Recalibrating our pipette means shifting the plunger's upper stop without changing the reading. That stop is your part.

It sits in the top of a stainless volume screw, which has an internal thread 6 x 0.5 mm, 10 mm deep from its upper end. The plunger rod comes up from below: its 4 mm hexagon must stop 7 mm under the screw's upper end, and its 3.5 mm round shank carries on upwards and slides 13 mm. A spring holds the rod against the stop with 5 to 8 N.

Moving the stop 0.5 mm changes the dose by 1 µL, and the total error allowed is 0.4 µL. The service technician takes off the plunger button and reaches down with a tubular key, over the shank and through a 6.2 mm hole. The setting must then hold, yet be adjustable again with no damage. We build 8,000 pipettes a year.

The stop must be fine to adjust, and reachable with the rod still in place. A threaded ring does both: the shank passes through its 3.6 mm bore, and a tenth of a turn moves it 0.05 mm, or 0.1 µL.

It is turned from C360 brass, which cuts cleanly at this fine pitch and doesn't gall in a stainless thread. The stop face is turned square to the thread, so the rod meets it evenly. The hexagon overlaps the bore by 13.9 − 10.2 = 3.7 mm², and 8 N on that is about 2 MPa.

The ring is 6 mm long and sits 1 mm below the screw's end. In a thread 10 mm deep that leaves 3 mm of adjustment downwards and 1 mm up to flush. A slot 1 mm wide and deep crosses the top; the bore splits it into two notches for the key's tongues. Both ends are chamfered to start the thread. A dry locking patch holds the setting and still lets it be turned later.

CAD program (CadQuery, mm):

```python
"""Calibration insert, slot upwards: z = 0 is its stop face, 7 mm under the volume screw's upper end."""

import cadquery as cq

INSERT_D = 6
INSERT_L = 6
INSERT_SLOT = 1
ROD_D = 3.5

bore = ROD_D / 2 + 0.05

slot = (
    cq.Workplane("XY", origin=(0, 0, INSERT_L - INSERT_SLOT))
    .box(2 * INSERT_D, INSERT_SLOT, 2 * INSERT_SLOT, centered=(True, True, False))
)

result = (
    cq.Workplane("XY")
    .circle(INSERT_D / 2)
    .extrude(INSERT_L)
    .faces("<Z or >Z")
    .edges()
    .chamfer(0.35)
    .faces(">Z")
    .workplane()
    .hole(2 * bore)
    .cut(slot)
)
```
